- A 12 kg benchtop machine is carried by this handle in one bare hand. Allow twice the weight for a jerk, about 240 N.
- It stands on the flat top of a 1.2 mm steel cover. Directly below lies a 4 mm steel plate with two M4 threads, 108 mm apart on the handle's centreline. The plate carries the machine, and the cover only lies between.
- The screws must go in from above, after the cover is on.
- Hand: about 85 mm across the knuckles, with 30 mm needed under the grip.
- Height: no more than 40 mm above the cover.
- Indoors; touched daily, so no sharp edges.
- Yearly need: 1,500.

Glass-filled nylon suits a carrying part that is handled daily, and 1,500 a year justifies a mould. The handle is an arch 124 mm long and 39 mm high. Its opening is 92 mm wide at the cover and 33 mm high, which takes the hand.

The bar is 6 mm deep and about 22 mm wide. Two pockets from below leave a skin of 2 to 2.5 mm with a rib between them and one along each edge, so there is no thick lump to sink. The same core that forms the opening forms these pockets, and 1 to 2 degrees of draft let it out without slides.

Each leg has a pocket open to the top, with a 3 mm floor and a 4.5 mm hole for an M4 screw. The flanks' edges are rounded to 1.8 mm for the hand. The rims of the pockets and of the shallow recess on top are rounded to 0.4 mm. Left sharp, they would be square under the bar, where the fingers pull, and only about 30 degrees where each screw pocket cuts the sloping end of its leg. The screw pockets are 17 mm wide with 3 mm corners, which leaves 0.7 mm for this rounding beside that of the flanks; 18 mm would leave only about 0.2. The jerk load is to be proved on moulded parts.

The model, in FreeCAD:

```python
"""Handle."""

import math
import FreeCAD as App
import Part
from FreeCAD import Vector

MOULD_R = 0.8
HANDLE_L, HANDLE_W, HANDLE_H, HANDLE_DRAFT = 124, 25, 39, 2
HANDLE_TOP_L, HANDLE_SHOULDER, HANDLE_SPAN, HANDLE_BAR = 96, 15, 92, 6
HANDLE_PITCH, HANDLE_FLOOR, HANDLE_POCKET, HANDLE_SCREW = 108, 3, (12, 17, 3), 4  # pocket: along the handle, across it, corner radius
HANDLE_RECESS, HANDLE_EDGE_R, HANDLE_ARCH_R, HANDLE_RIM_R = (39, 13), 1.8, 2, 0.4
CLEAR = {2: 2.4, 3: 3.4, 4: 4.5, 5: 5.5, 6: 6.6}


def tan(angle):
    return math.tan(math.radians(angle))


def outline(points):
    """A polygon of (x, y) or (x, y, corner radius)."""
    corners = [Vector(p[0], p[1], 0) for p in points]
    runs = []
    for i, p in enumerate(points):
        corner = corners[i]
        if len(p) > 2:
            before = (corners[i - 1] - corner).normalize()
            after = (corners[(i + 1) % len(corners)] - corner).normalize()
            half = before.getAngle(after) / 2
            back = p[2] / math.tan(half)
            middle = (before + after).normalize() * (p[2] / math.sin(half) - p[2])
            runs.append([corner + before * back, corner + middle, corner + after * back])
        else:
            runs.append([corner])
    edges = []
    for i, run in enumerate(runs):
        if len(run) > 1:
            edges.append(Part.Arc(*run).toShape())
        edges.append(Part.LineSegment(run[-1], runs[(i + 1) % len(runs)][0]).toShape())
    return Part.Wire(edges)


def symmetric(right):
    """An outline from the points of its right half, rising."""
    return outline(right + [(-p[0], *p[1:]) for p in right[::-1]])


def handle_arch():
    """The opening for the hand."""
    half, high = HANDLE_SPAN / 2, HANDLE_H - HANDLE_BAR
    return symmetric([(half, 0), (half - high * tan(HANDLE_DRAFT), high, HANDLE_ARCH_R)])


def across(wire):
    """An outline stood up in the YZ plane and extruded to both sides."""
    wire.Placement = App.Placement(Vector(-HANDLE_W, 0, 0), App.Rotation(Vector(1, 1, 1), 120))
    return Part.Face(wire).extrude(Vector(2 * HANDLE_W, 0, 0))


def rounded_rectangle(width, length, radius):
    return symmetric([(width / 2, -length / 2, radius), (width / 2, length / 2, radius)])


def tapered(width, length, height, taper, radius=1):
    """A block with rounded corners that narrows upwards by the taper angle."""
    inset = height * tan(taper)
    top = rounded_rectangle(width - 2 * inset, length - 2 * inset, radius - inset)
    return Part.makeLoft([rounded_rectangle(width, length, radius), top.translated(Vector(0, 0, height))], True, True)


def cut_rounded(body, tool):
    """The body with the tool cut out and the rim of the cut rounded for the hand."""
    rest = body.cut(tool)
    rim = []
    for e in rest.Edges:  # the rim lies on the surfaces of both
        middle = Part.Vertex(e.valueAt((e.FirstParameter + e.LastParameter) / 2))
        if all(middle.distToShape(shape.Shells[0])[0] < 0.01 for shape in (tool, body)):
            rim.append(e)
    return rest.makeFillet(HANDLE_RIM_R, rim)


end, under = HANDLE_L / 2, HANDLE_H - HANDLE_BAR
handle = across(symmetric([(end, 0), (end - HANDLE_SHOULDER * tan(HANDLE_DRAFT), HANDLE_SHOULDER, 4), (HANDLE_TOP_L / 2, HANDLE_H, 4)]))
foot, head = HANDLE_W / 2, HANDLE_W / 2 - (HANDLE_H + 1) * tan(HANDLE_DRAFT)
section = Part.makePolygon([
    Vector(-foot, -HANDLE_L, 0),
    Vector(foot, -HANDLE_L, 0),
    Vector(head, -HANDLE_L, HANDLE_H + 1),
    Vector(-head, -HANDLE_L, HANDLE_H + 1),
    Vector(-foot, -HANDLE_L, 0),
])
handle = handle.common(Part.Face(section).extrude(Vector(0, 2 * HANDLE_L, 0)))
handle = handle.cut(across(handle_arch())).removeSplitter()
flanks = sorted(handle.Faces, key=lambda f: f.CenterOfMass.x)
handle = handle.makeFillet(HANDLE_EDGE_R, [e for e in flanks[0].Edges + flanks[-1].Edges if e.CenterOfMass.z > 0.1])

# screw pockets
pocket = tapered(HANDLE_POCKET[1], HANDLE_POCKET[0], HANDLE_H, -0.6, HANDLE_POCKET[2])
pocket = pocket.makeFillet(MOULD_R, [e for e in pocket.Edges if e.CenterOfMass.z < 0.01])
for y in (-HANDLE_PITCH / 2, HANDLE_PITCH / 2):
    handle = cut_rounded(handle, pocket.translated(Vector(0, y, HANDLE_FLOOR)))
    handle = handle.cut(Part.makeCylinder(CLEAR[HANDLE_SCREW] / 2, HANDLE_FLOOR, Vector(0, y, 0)))

recess = Part.Face(rounded_rectangle(HANDLE_RECESS[1], HANDLE_RECESS[0], 1)).extrude(Vector(0, 0, 0.5))
handle = cut_rounded(handle, recess.translated(Vector(0, 0, HANDLE_H - 0.5)))

# the bar is cored from below
core = tapered(7.5, HANDLE_SPAN - 3, 6.5, 1)
core = core.makeFillet(MOULD_R, [e for e in core.Edges if e.CenterOfMass.z > 6.49])
for x in (-9.5 / 2, 9.5 / 2):
    handle = cut_rounded(handle, core.translated(Vector(x, 0, under - 3)))

result = handle.removeSplitter()
Part.show(result)
```
